- The doctor's eye rests on this piece, or a camera coupler grips it, at the end of a rigid endoscope.
- Datum: shoulder of the collar that carries it, Ø19; plus is toward the eye.
- Collar: outside thread M15 × 0.5 from 1.1 to 4.8, then Ø14.3 to 6.3.
- O-ring 8 × 1: lies in the collar on a floor at 5.6, and must be squeezed to 0.8 high.
- Window mount: Ø8, ends at 7.9 with the glass flush.
- Camera coupler: grips a rim of Ø31.75 ±0.1.
- The eye has to come within about 5 mm of the window.
- Load: 50 N sideways at the rim.
- Touches skin; washed, then steamed at 134 °C.
- 400 a year, and no money for a mould.

Skin contact and repeated steam at 134 °C point to PPSU: warm to the touch, electrically insulating and stable in steam. Without a mould it is turned from rod.

The outside flares from the collar's Ø19 to the coupler's Ø31.75 over 4.5 mm. The rim has a 0.8 mm radius where the eye rests.

The M15 thread runs 5.6 mm deep and the hole ends at 6.4. The cup stops on the collar's shoulder, so that depth alone squeezes the O-ring to 0.8 mm. The floor is 1.5 mm thick, with a Ø8.1 hole round the window's mount.

Since the eye must come close, the dish is only 1.3 mm deep, from the window to a total height of 9.2 mm, and Ø27 wide.

At the thinnest part of the thread end, Ø19 round M15, 50 N × 9.2 mm / 412 mm³ is about 1 MPa.

CAD program (OpenSCAD, mm):

```openscad
// Eyecup.

$fn = 96;

FINE = 0.5;             // pitch of the thread
GAP = 0.1;
COLLAR_D = 19;
// rim to the 31.75 camera-coupler standard
CUP_D = 31.75;
CUP_L = 9.2;
CUP_CONE_L = 4.5;
CUP_R = 0.8;
CUP_M = 15;
CUP_TAPPED = 5.6;
CUP_HOLE_L = 6.4;
DISH_D = 27;
DISH_DEEP = 1.3;
HOLDER_NOSE_D = 8;
PUPIL_D = HOLDER_NOSE_D + GAP;


module eyecup() {
    rotate_extrude()
        polygon([
            [COLLAR_D / 2, 0],
            [CUP_D / 2, CUP_CONE_L],
            each [for (a = [0 : 360 / $fn : 90])
                [CUP_D / 2 - CUP_R + CUP_R * cos(a), CUP_L - CUP_R + CUP_R * sin(a)]],
            [DISH_D / 2, CUP_L],
            [PUPIL_D / 2, CUP_L - DISH_DEEP],
            [PUPIL_D / 2, CUP_HOLE_L],
            [(CUP_M - FINE) / 2, CUP_HOLE_L],
            [(CUP_M - FINE) / 2, CUP_TAPPED],
            [CUP_M / 2, CUP_TAPPED],
            [CUP_M / 2, 0]
        ]);
}

eyecup();
```
